This part bends at the end of a robot's forearm, carries the last drive, and lets the torch cable through its middle. Datum: the wrist centre, bend axis along y (left), tool axis along x.
- It swings in a 102 mm slot.
- Left: reducer output, 44 mm diameter, face at y = 40, six M5 threads on 19 mm that open towards the centre, and a 4 mm dowel at x = -16. The reducer's fixed case, 70 mm in diameter, starts at y = 45.
- Right: ball bearing, 65 mm outside, y = -38 to -45, and a 70 x 78 x 4 mm lip seal outside it. A bevel pinion, 55 mm across, comes in here; its shaft ends at y = -28.
- Front: hollow reducer, pilot 78 mm, flange 93 mm, seat at x = 77, eight M3 on 85 mm. Its ring gear needs 76 mm diameter from x = 20 to 48.
- A 40 mm tube turns with the tool and ends at x = 14; a 40 x 47 x 4 mm seal runs on it.
- Torch cable: 24 mm, arriving from behind at any bend angle, from -137 to 134 degrees.
- Zero marks for a 5 mm gauge: a hole in the slot's left side at x = 50, z = 0, and a notch at the bottom of the tool flange's rim.
- The gears run in grease. Payload 6 kg, spatter, low weight.
- 300 yearly.

Cable and grease must share a very small body, so a wall at x = 14.5 to 20 parts them. Behind it a throat, 42 mm wide and open to the rear, lets the cable swing through the whole bend. In front lies the gear room, and the tube's lip seal sits in the wall.

It is a cored A356 sand casting, light, machined from six sides and painted black.

The cheeks are milled to 99 mm, which leaves 1.5 mm each side. The left one is a 12 mm wall between reducer and screw heads. Those screws can only be reached from the right, so a 28 mm hole through the right cheek lines up with them. A pressed cap then closes it against the grease.

The bearing's seat lets its outer ring float, so that the left reducer alone fixes the wrist sideways. Two M10 x 1 ports, above and below at x = 40, fill and drain the gear room.

The model, in CadQuery:

```python
"""Wrist body."""

import math
import cadquery as cq

FLANGE_X = 100  # wrist centre to the tool flange
DRAFT = 1.5
STOCK = 3  # on cast faces that are machined
DRILL_POINT = 0.18  # height of a 140 degree point, in diameters
REAM_UNDER = 0.2
ZERO, NOTCH_DEPTH = 5, 3  # each axis has two holes or notches that line up at its zero, where a 5 mm gauge pin or key goes into both

J5_OUT_D, J5_BODY_D, J5_FLANGE = 44, 70, 17
J6_BODY_D, J6_LENGTH, J6_FLANGE_D, J6_FLANGE = 78, 41, 93, 13
PLUG_M = 10  # M10 x 1, for a port to ISO 9974; DIN 906 where the plug must lie flush

REGISTER = 4
WEB_Y = 57
PIVOT_SPIGOT = 70
J5_ZERO_R = 50
J5_Y = WEB_Y - J5_FLANGE
PIVOT_BEARING = (50, 65, 7)
PIVOT_SEAL = (PIVOT_SPIGOT, 78, 4)
PIVOT_BEARING_Z = 38
SHIM_T = 0.5
PIVOT_SHOULDER = PIVOT_BEARING_Z + PIVOT_BEARING[2]
CHEEK_R, CHEEK_Y, NOSE_D, NOSE_X, BODY_D = 43, 49.5, 112, (60, 98), 96
THROAT_Y, THROAT_X, BEVEL_ROOM, CAP_D, CAP_Y, J5_BOLT_Y = 21, 14.5, (76, 20), 28, 26, 28
FLANGE_T = 10
FLANGE_TUBE = (40, 37)
J6_SEAL = (40, 47, 4)
NOSE_LUG_Y, WRIST_PORT_X = 26, 40
J6_X = FLANGE_X - FLANGE_T
J6_SEAT_X = J6_X - J6_FLANGE


def turned(profile, axis):
    """A profile in the XY plane revolved about an axis through the wrist centre."""
    return cq.Workplane("XY").polyline(profile).close().revolve(360, (0, 0, 0), axis)


def drilling(d, depth, pilot_d, pilot_depth):
    """A threaded or reamed hole down from the origin, with the drilling that goes on past it."""
    return (
        cq.Workplane("XZ")
        .polyline([
            (0, 0),
            (d / 2, 0),
            (d / 2, -depth),
            (pilot_d / 2, -depth),
            (pilot_d / 2, -pilot_depth),
            (0, -pilot_depth - DRILL_POINT * pilot_d),
        ])
        .close()
        .revolve(360, (0, 0, 0), (0, 1, 0))
        .val()
    )


# Cast skin
cheek_end = CHEEK_Y + STOCK
cheek_end_r = CHEEK_R + 1 - cheek_end * math.tan(math.radians(1.2))
cheeks = turned(
    [(0, -cheek_end), (cheek_end_r, -cheek_end), (CHEEK_R + 1, 0), (cheek_end_r, cheek_end), (0, cheek_end)],
    (0, 1, 0),
)

nose_profile = (
    cq.Sketch()
    .polygon([
        (4, 0),
        (4, CHEEK_R - 3),
        (30, BODY_D / 2),
        (NOSE_X[0] - 2, BODY_D / 2),
        (NOSE_X[0] + 1, NOSE_D / 2),
        (110, NOSE_D / 2),
        (110, 0),
        (4, 0),
    ])
    .vertices(cq.selectors.NearestToPointSelector((30, BODY_D / 2, 0)))
    .fillet(20)
    .reset()
    .vertices(cq.selectors.BoxSelector((NOSE_X[0] - 3, 40, -1), (NOSE_X[0] + 2, 60, 1)))
    .fillet(3)
    .reset()
)
nose = cq.Workplane("XY").placeSketch(nose_profile).revolve(360, (0, 0, 0), (1, 0, 0))

lug_profile = cq.Sketch().rect(24, 23).vertices().fillet(4).reset()
nose_lug = (
    cq.Workplane("XZ", origin=(92, 0, -53.5))
    .placeSketch(lug_profile)
    .extrude(NOSE_LUG_Y, taper=DRAFT)
    .faces("<Y")
    .edges()
    .fillet(2)
)

wrist = cheeks.union(nose).edges("%BSPLINE").fillet(3)
wrist = wrist.union(nose_lug).union(nose_lug.mirror("XZ"))

# Machined faces of the nose and the cheeks
wrist = wrist.intersect(
    cq.Workplane("XY").box(NOSE_X[1] + 60, 2 * CHEEK_Y, 160).translate(((NOSE_X[1] - 60) / 2, 0, 0))
)

# Seat and pilot of the J6 reducer, room of the ring gear, seat of the lip seal, bore for the flange's tube
seat_r, pilot_r, room_r = (J6_FLANGE_D + 1) / 2, J6_BODY_D / 2, BEVEL_ROOM[0] / 2
seal_r, tube_r = J6_SEAL[1] / 2, (FLANGE_TUBE[0] + 1) / 2
room_x = J6_X - J6_LENGTH - 1
seal_x = BEVEL_ROOM[1] - J6_SEAL[2]
wrist = wrist.cut(turned([
    (NOSE_X[1] + 1, 0),
    (NOSE_X[1] + 1, seat_r),
    (J6_SEAT_X, seat_r),
    (J6_SEAT_X, pilot_r + 0.8),
    (J6_SEAT_X - 0.8, pilot_r),
    (room_x, pilot_r),
    (room_x, room_r),
    (BEVEL_ROOM[1], room_r),
    (BEVEL_ROOM[1], seal_r + 0.4),
    (BEVEL_ROOM[1] - 0.4, seal_r),
    (seal_x, seal_r),
    (seal_x, tube_r),
    (THROAT_X - 0.3, tube_r),
    (THROAT_X - 0.3, 0),
], (1, 0, 0)))

# J6 case screws
case_screw = drilling(3, 8, 2.5, 9.25)
wrist = wrist.cut(
    cq.Workplane("YZ", origin=(J6_SEAT_X, 0, 0))
    .polarArray(85 / 2, 22.5, 360, 8)
    .eachpoint(lambda loc: case_screw.moved(loc), True)
)

# Zero of J6
wrist = wrist.cut(
    cq.Workplane("XY")
    .box(NOTCH_DEPTH + 1, ZERO, 27, centered=(False, True, False))
    .translate((NOSE_X[1] - NOTCH_DEPTH, 0, -70.5))
)

# Throat for the torch cable
wrist = wrist.cut(
    cq.Workplane("XY")
    .box(THROAT_X + 50, 2 * THROAT_Y, 124)
    .translate(((THROAT_X - 50) / 2, 0, 0))
)

# Room of the J5 reducer and register of the J5 output
room_r, register_r = (J5_BODY_D + 2) / 2, J5_OUT_D / 2
wrist = wrist.cut(turned([
    (0, CHEEK_Y + 1),
    (room_r, CHEEK_Y + 1),
    (room_r, J5_Y + REGISTER),
    (register_r + 0.5, J5_Y + REGISTER),
    (register_r, J5_Y + REGISTER - 0.5),
    (register_r, J5_Y),
    (0, J5_Y),
], (0, 1, 0)))

# J5 output screws and the seat of their heads
wrist = wrist.cut(
    cq.Workplane("ZX", origin=(0, J5_BOLT_Y - 1, 0))
    .polarArray(19 / 2, 0, 360, 6)
    .circle(5.5 / 2)
    .extrude(J5_Y - J5_BOLT_Y + 1)
)
wrist = wrist.cut(
    cq.Workplane("ZX", origin=(0, THROAT_Y - 1, 0))
    .circle((CAP_D - 0.2) / 2)
    .extrude(J5_BOLT_Y - THROAT_Y + 1)
)

# Dowel of the J5 output
dowel = drilling(4, 5, 4 - REAM_UNDER, 6.5)
wrist = wrist.cut(
    cq.Workplane("ZX", origin=(0, J5_Y, 0))
    .pushPoints([(0, -16)])
    .eachpoint(lambda loc: dowel.moved(loc), True)
)

# Zero of J5
zero_hole = drilling(ZERO, 6, ZERO - REAM_UNDER, 7.5)
wrist = wrist.cut(
    cq.Workplane("ZX", origin=(0, CHEEK_Y, 0))
    .pushPoints([(0, J5_ZERO_R)])
    .eachpoint(lambda loc: zero_hole.moved(loc), True)
)

# Seat of the pivot seal and the relief behind it, seat of the pivot bearing, room of the bevel pinion, seat of the sealing cap
seal_r, relief_r = PIVOT_SEAL[1] / 2, (PIVOT_SPIGOT + 3) / 2
bearing_r = (PIVOT_BEARING[1] + 0.02) / 2  # the outer ring floats: the J5 reducer holds the wrist along its axis
relief_y = PIVOT_SEAL[2] - CHEEK_Y
bearing_y = SHIM_T - PIVOT_SHOULDER
pinion_y = SHIM_T - PIVOT_BEARING_Z
wrist = wrist.cut(turned([
    (0, -CHEEK_Y),
    (seal_r + 0.4, -CHEEK_Y),
    (seal_r, -CHEEK_Y + 0.4),
    (seal_r, relief_y),
    (relief_r, relief_y),
    (relief_r, bearing_y),
    (bearing_r + 0.4, bearing_y),
    (bearing_r, bearing_y + 0.4),
    (bearing_r, pinion_y),
    (58 / 2, pinion_y),
    (58 / 2, -CAP_Y),
    (CAP_D / 2 + 0.4, -CAP_Y),
    (CAP_D / 2, -CAP_Y + 0.4),
    (CAP_D / 2, 1 - THROAT_Y),
    (0, 1 - THROAT_Y),
], (0, 1, 0)))

# Grease plugs, above and below
wrist = wrist.cut(
    cq.Workplane("XY", origin=(WRIST_PORT_X, 0, 0)).circle(PLUG_M / 2).extrude(BODY_D / 2 + 2, both=True)
)

result = wrist
```
